Requirements for the insulation between neighbouring cells of a robot's battery:

- The cells are prismatic, in metal cans 130 mm wide, 37 mm thick and 200 mm high, with upright edges rounded to 3 mm. They stand face to face, eight in a row, wired in series.
- No can may touch another, even if the plastic sleeve round it is chafed through by vibration.
- Copper links cross from cell to cell 3 mm above the cans' tops.
- Every gap lengthens the row, which has little room to spare.
- The row is pressed together from its ends.
- It must not feed a fire if a cell overheats.
- Seven per battery, two batteries per robot: 1,400 a year.

Chafing and fire safety together point to a tough, flame-retardant film. Polycarbonate of grade V0 is both, and it comes in thin sheet.

At 0.5 mm, seven separators lengthen the row by only 3.5 mm. A thicker sheet would insulate no better in use and would take room from the cells.

The piece covers the whole side of the can, 130 x 200 mm. The cans press on it only with the flat between their rounded edges, 124 mm wide, so the film reaches 3 mm past the contact on each side. Its top is level with the cans and stays 3 mm below the links.

It needs no fastening, since the pressed row clamps it. The corners are rounded to 2 mm so that they don't catch when the next cell slides down. At 1,400 a year a steel-rule die pays, and one stroke makes each piece.

The part in OpenSCAD (millimetres):

```openscad
// Cell separator.

$fn = 96;

CELL_L = 130;
CELL_H = 200;
SEPARATOR_T = 0.5;
CORNER = 2;

// A flat plate with round corners.
module plate(length, width, thick, corner) {
    linear_extrude(thick)
        offset(r = corner)
            square([length - 2 * corner, width - 2 * corner], center = true);
}

plate(CELL_L, CELL_H, SEPARATOR_T, CORNER);
```
